- One of three equal loops of a 5.8 GHz video antenna on a small quadcopter, set 120 degrees apart round a thin coaxial stem.
- Each loop should be about one wavelength long.
- Datum: the stem's axis at its end. One end of the loop is soldered to the ferrule, 1.3 mm from the centre; the other to a bead on the core, 2.4 mm from the centre.
- The front propellers sweep about 16 mm beyond the stem's end. The loops lean that way, 52 degrees out of the plane square to the stem.
- Clear resin later covers the joints and the inner legs.
- It has to keep its shape through handling and light crashes.
- 120 a year.

One wavelength at 5.8 GHz is 300 / 5.8 = 52 mm. The loop must take solder and hold its own shape, so I use 0.8 mm brass wire, bent flat on a jig; 120 a year is easy handwork.

It is a sector: two straight legs 110 degrees apart, joined by a bow of 14.2 mm radius through 1.5 mm corners. The legs are 11.3 and 10.2 mm, the corners 2.5 mm each and the bow 23.9 mm, about 50.5 mm in all. The joints at the centre add a little, so the tuning still needs a measurement.

Leaning 52 degrees, the bow reaches 14.2 × sin 52° = 11.2 mm past the stem's end, clear of the propellers at 16 mm. The legs start at different distances, so one meets the ferrule and the other the core's bead.

The model, in OpenSCAD:

```openscad
// Antenna lobe, drawn flat. The origin is the stem's axis at its end; in place the lobe leans 52 degrees about its first leg, the one along +x, which stays square to the stem.

$fn = 96;

FERRULE_D = 2.6;
LOBE_WIRE = 0.8;
LOBE_R = 14.2;
LOBE_BEND_R = 1.5;
LOBE_ANGLE = 110;
LOBE_OUT_START = FERRULE_D / 2;  // where each leg is soldered, from the centre
LOBE_BACK_START = 2.4;
LOBE_CORNER = asin(LOBE_BEND_R / (LOBE_R - LOBE_BEND_R));

BEND_STEPS = 32;
BOW_STEPS = 72;

function polar(radius, angle) = radius * [cos(angle), sin(angle)];

// A station on the wire: its centre and the direction of its outer side
function station(centre, radius, angle) = [centre + polar(radius, angle), angle];

function bend(centre, start, end) = [
    for (i = [0 : BEND_STEPS])
        station(centre, LOBE_BEND_R, start + (end - start) * i / BEND_STEPS)
];

// Round wire through a list of stations
module wire(path, d) {
    last = len(path) - 1;
    points = [
        for (s = path, j = [0 : $fn - 1])
            let (t = 360 * j / $fn, p = s[0] + polar(d / 2 * cos(t), s[1]))
                [p.x, p.y, d / 2 * sin(t)]
    ];
    sides = [
        for (i = [0 : last - 1], j = [0 : $fn - 1])
            let (k = (j + 1) % $fn)
                [i * $fn + j, i * $fn + k, (i + 1) * $fn + k, (i + 1) * $fn + j]
    ];
    start_cap = [for (j = [$fn - 1 : -1 : 0]) j];
    end_cap = [for (j = [0 : $fn - 1]) last * $fn + j];
    polyhedron(points, concat([start_cap], sides, [end_cap]), convexity = 6);
}

module lobe() {
    bow_end = LOBE_ANGLE - LOBE_CORNER;
    leg = [[[LOBE_OUT_START, 0], -90]];
    corner_out = bend(polar(LOBE_R - LOBE_BEND_R, LOBE_CORNER), -90, LOBE_CORNER);
    bow = [
        for (i = [1 : BOW_STEPS - 1])
            station([0, 0], LOBE_R, LOBE_CORNER + (bow_end - LOBE_CORNER) * i / BOW_STEPS)
    ];
    corner_back = bend(polar(LOBE_R - LOBE_BEND_R, bow_end), bow_end, LOBE_ANGLE + 90);
    leg_back = [[polar(LOBE_BACK_START, LOBE_ANGLE), LOBE_ANGLE + 90]];

    wire(concat(leg, corner_out, bow, corner_back, leg_back), LOBE_WIRE);
}

lobe();
```
